- Job: close the underside of a cast robot base, so that dust and splashes stay off the cables inside.
- It lies in a round recess, 348 mm in diameter, that opens downward. The recess floor is the seat, 8 mm above the ground. The base has four corner feet 4 mm high; between them, where the screws are, the recess is only 4 mm deep.
- The seat has eight M5 threads on a 331 mm circle about the recess axis, the first 22.5° from the base's x axis.
- A foam gasket lies on the seat; spacer rings at the screws hold it to 2 mm.
- The base stands on the floor, so cover and screw heads must stay above the undersides of its feet.
- It carries no load except the gasket's push. It comes off for work on the cables.
- IP54, 0 to 45 °C, 300 a year.

With 8 mm from the seat to the ground and 2 mm taken by the gasket, 6 mm is left for sheet and screw heads. A 2 mm disc of DC01 with low button heads of 2.75 mm uses 4.75 mm, so the heads stay 1.25 mm off the floor.

The disc only has to press foam between screws about 127 mm apart, so it needs no ribs or folded rim and is laser-cut in one pass. Its diameter of 346 mm leaves 1 mm all round in the recess. The eight holes are 5.5 mm, which lets M5 screws find their threads in the casting, and nearly 5 mm of metal remains outside each hole.

CAD program (build123d, mm):

```python
"""Bottom cover."""

import math
from build123d import *

CLEARANCE = {3: 3.4, 4: 4.5, 5: 5.5, 6: 6.6, 8: 9, 10: 11, 12: 13.5}
BOTTOM = 346
BOTTOM_SHEET = 2


def polar(radius, angle):
    return radius * math.cos(math.radians(angle)), radius * math.sin(math.radians(angle))


def ring(circle, count, first=0.0):
    return [polar(circle / 2, first + 360 * k / count) for k in range(count)]


BOTTOM_SCREWS = ring(BOTTOM - 15, 8, 22.5)


def bottom_outline(hole, bore=0):
    with BuildSketch() as shape:
        Circle(BOTTOM / 2)
        if bore:
            Circle(bore / 2, mode=Mode.SUBTRACT)
        with Locations(*BOTTOM_SCREWS):
            Circle(hole / 2, mode=Mode.SUBTRACT)
    return shape.sketch


with BuildPart() as cover:
    extrude(bottom_outline(CLEARANCE[5]), BOTTOM_SHEET)

result = cover.part
```
